Low on a microscope stand, a turret plate turns on the wheeled base, and the wiring above it needs a cover that turns with it and survives shoes, mops and disinfectant; 300 are needed a year. From the turning axis and the plate's underside, the 19 mm plate reaches 116.5 mm left, 106.5 mm right and 242 mm back, with M4 threads at half its thickness in both side edges, level with the axis and 150 mm back; the base's top is 37 mm below, a 150 mm wide column stands 40 to 120 mm forward, from 48 mm left to 102 mm right, and the console begins at its front face. Leads bend up to 70 mm high over the axis, one leaves backward through an M16 gland 70 mm right and 45 mm up, and a counterweight swings over the left side, so stay below a line falling from 100 mm high at 40 mm left to 45 mm high at 118 mm left.

Kicks and mops call for metal, and the shape is all flat faces, so I use 1.5 mm DC01 steel, laser cut, folded and powder coated. The side walls lie directly on the plate's edges and are held by four M4 screws.

The top is 87 mm above the plate's underside, which clears the leads. From 40 mm left of the axis it slopes down to 31 mm at the left wall, and so stays under the counterweight's line. The lower edge hangs 6 mm above the base, so the cover can turn without rubbing.

Round the column, the top and right wall are cut away, while the left wall and most of the slope run on to the console. The back wall is folded down from the top and has a 16.3 mm hole for the gland. One blank with four bends gives the whole cover. Behind the column, the right wall has no opening but its two screw holes. Nothing needs one, and even a slit that reached only 6 mm above the plate would let a wet mop push disinfectant in to the wiring. The open joints would do the same: the back wall's edges stand up to 5.5 mm off the slope and the side walls, and the right wall passes the column's side by 4.5 mm. So the fitter seals these joints with silicone once the cover is screwed on.

The part in build123d (millimetres):

```python
"""Plinth cover. x runs to the right and y to the back from the turning axis, z up from the floor; the plate's underside is at z = 235."""

import math
from functools import cache
from build123d import *

CLEAR = {2: 2.4, 2.5: 2.9, 3: 3.4, 4: 4.5, 5: 5.5, 6: 6.6, 8: 9, 10: 11}
AXIS_2 = (27, 100, 1003)  # a pivot higher up on the column; its y sets the column's place
PIVOT_SEAT = -110
TURRET_Z, PLATE = 235, 19.05
COLUMN_D = 80
COLUMN_BACK = AXIS_2[1] - 30 + PIVOT_SEAT
CONSOLE_BACK = COLUMN_BACK - COLUMN_D
SHEET = 1.52
PLINTH_X, PLINTH_BACK, PLINTH_Z = (-118, 108), 250, (204, 322)
PLINTH_SLOPE = (-40, 266)  # x where the top starts to fall away under the counterweight, z where it meets the side
PLINTH_HOLE = (70, 280)
GLAND = 16
DOWN = (Align.CENTER, Align.CENTER, Align.MAX)
FLIP = Rot(180, 0, 0)
FACING = {"+z": Rot(0, 0, 0), "-z": FLIP, "+x": Rot(0, 90, 0), "-x": Rot(0, -90, 0), "+y": Rot(-90, 0, 0), "-y": Rot(90, 0, 0)}


def on(facing, level, points):
    """Places on a face that looks the given way, each with its z out of the face; points hold the two other coordinates."""
    k = "xyz".index(facing[1])
    return [Pos(*p[:k], level, *p[k:]) * FACING[facing] for p in points]


def rounded(corners, inset=0.0, plane=Plane.XY):
    """The face inside corners (x, y, radius), drawn smaller all round by inset."""
    points = [Vector(c[0], c[1]) for c in corners]
    sense = math.copysign(1, sum(a.cross(b).Z for a, b in zip(points, points[1:] + points[:1])))
    bends = []
    for k, corner in enumerate(corners):
        a, b = (points[k] - points[k - 1]).normalized(), (points[(k + 1) % len(points)] - points[k]).normalized()
        turn = math.atan2(a.cross(b).Z, a.dot(b))
        across = Vector(-a.Y - b.Y, a.X + b.X).normalized()
        tip = points[k] + across * (sense * inset / math.cos(turn / 2))
        r = max(corner[2] - inset * sense * math.copysign(1, turn), 1) if corner[2] else 0
        back = r * abs(math.tan(turn / 2))
        bends.append((tip - a * back, tip + across * math.copysign(r / math.cos(turn / 2) - r, turn), tip + b * back, r))
    edges = []
    for (start, middle, end, r), following in zip(bends, bends[1:] + bends[:1]):
        if r:
            edges.append(Edge.make_three_point_arc(start, middle, end))
        if (following[0] - end).length > 1e-6:
            edges.append(Edge.make_line(end, following[0]))
    face = Face(Wire(edges))
    return plane * (face if face.normal_at().Z > 0 else -face)


def slab(corners, z0, z1, inset=0.0, plane=Plane.XY, mode=Mode.ADD):
    extrude(rounded(corners, inset, plane.offset(z0)), amount=z1 - z0, dir=plane.z_dir, mode=mode)


def drilled(places, d, depth):
    with Locations(*places):
        Cylinder(d / 2, depth, align=DOWN, mode=Mode.SUBTRACT)


PLINTH_SCREWS = [(y, TURRET_Z + PLATE / 2) for y in (0, 150)]


def folded(legs, t, z0, z1, plane=Plane.XY):
    """A strip of sheet, bent at a radius of one thickness; legs are the corners of its outer face, turning left."""
    points = [Vector(p) for p in legs]
    ways = [(b - a).normalized() for a, b in zip(points, points[1:])]
    sides = [Vector(-w.Y, w.X) for w in ways]
    inner = [p + (a + b) * (t / (1 + a.dot(b))) for p, a, b in zip(points, sides[:1] + sides, sides + sides[-1:])]
    bent = lambda k, r: r if 0 < k < len(points) - 1 else 0
    slab([*((p.X, p.Y, bent(k, 2 * t)) for k, p in enumerate(points)), *[(p.X, p.Y, bent(k, t)) for k, p in enumerate(inner)][::-1]], z0, z1, plane=plane)


XZ_BACK = Plane((0, 0, 0), (1, 0, 0), (0, -1, 0))  # sketches in x and z; its normal looks to the front


@cache
def make_plinth_cover():
    (left, right), (low, top), (ridge, eaves), gap = PLINTH_X, PLINTH_Z, PLINTH_SLOPE, 2 * SHEET + 1
    down = Vector(left - ridge, eaves - top).normalized()
    over, under = (Vector(ridge, top) + down * 14 + Vector(down.Y, -down.X) * side for side in (3, -3))
    with BuildPart() as cover:
        folded(((right, low), (right, top), (ridge, top), (left, eaves), (left, low)), SHEET, gap - PLINTH_BACK, -CONSOLE_BACK - 1, XZ_BACK)
        folded(((PLINTH_BACK, low), (PLINTH_BACK, top), (PLINTH_BACK - 20, top)), SHEET, ridge + gap, right - gap, Plane.YZ)
        slab(((left + gap, low, 0), (ridge + gap, low, 0), (ridge + gap, top - gap - 1, 0), (left + gap, eaves - gap - 1, 0)), -PLINTH_BACK, SHEET - PLINTH_BACK, plane=XZ_BACK)
        slab(((under.X, low, 0), (right + 5, low, 0), (right + 5, top + 5, 0), (over.X, top + 5, 0), (over.X, over.Y, 0), (under.X, under.Y, 0)), -COLUMN_BACK - 1, 5 - CONSOLE_BACK, plane=XZ_BACK,
             mode=Mode.SUBTRACT)  # round the column
        for facing, x in (("-x", left), ("+x", right)):
            drilled(on(facing, x, PLINTH_SCREWS), CLEAR[4], SHEET)
        drilled(on("+y", PLINTH_BACK, [PLINTH_HOLE]), GLAND + 0.3, SHEET)
    return cover.part


result = make_plinth_cover()
```
